On soft or uneven floors the plastic frame round a robot vacuum's roller can touch down and scratch. Two of these parts, 200,000 a year, keep it off the floor, one near each end of the frame. Each sits on a flat land at least 12.3 mm wide and 42 mm long that lies 2.4 mm above a flat floor. The frame may press on each with up to 2 N while it slides at 0.27 m/s, and on hard floors the part must stay clear.

Felt slides over lacquer and wood without marking them, and it needs no shape beyond a flat patch, so it is cut from sheet with a steel-rule die and stuck on.

One millimetre of thickness leaves 1.4 mm to a flat floor. The pad therefore touches only when the frame sinks, and doesn't drag or wear in normal running.

At 10 x 9 mm it stays more than 1 mm inside the edges of the land, where it could otherwise be caught and peeled. Its 90 mm² spread 2 N to about 0.02 MPa. The corners are rounded by 0.6 mm, as sharp ones lift first.

CAD program (build123d, mm):

```python
"""Felt pad."""

import math
from build123d import *

DRAFT = 0.6


def outline(*points, r=0):
    with BuildSketch() as sketch:
        Polygon(*points, align=None)
        if r:
            fillet(sketch.vertices(), r)
    return sketch.sketch


def rect(x0, x1, y0, y1, r=0):
    return outline((x0, y0), (x1, y0), (x1, y1), (x0, y1), r=r)


def prism(sketch, z0, z1, draft=None, on=Plane.XY):
    """The sketch at z0, drawn out to z1, narrowing by the draft; faces up to 3 high need none."""
    draft = (DRAFT if abs(z1 - z0) > 3 else 0) if draft is None else draft
    way, solids = on.z_dir * math.copysign(1, z1 - z0), []
    for face in sketch.faces():
        solid = Solid.extrude(on.offset(z0) * face, way * abs(z1 - z0))
        sides = [f for f in solid.faces() if abs(f.normal_at().dot(way)) < 0.5]
        solids.append(solid.draft(sides, Plane(on.offset(z0).origin, z_dir=way), draft) if draft else solid)
    return Part(solids) if len(solids) > 1 else solids[0]


def pad(sketch, z0, z1, draft=None, on=Plane.XY):
    add(prism(sketch, z0, z1, draft, on))


def felt_pad_shape():
    return rect(-5, 5, -4.5, 4.5, 0.6)


shape = felt_pad_shape()
thickness = 1

with BuildPart() as piece:
    pad(shape, 0, thickness, 0)

result = piece.part
```
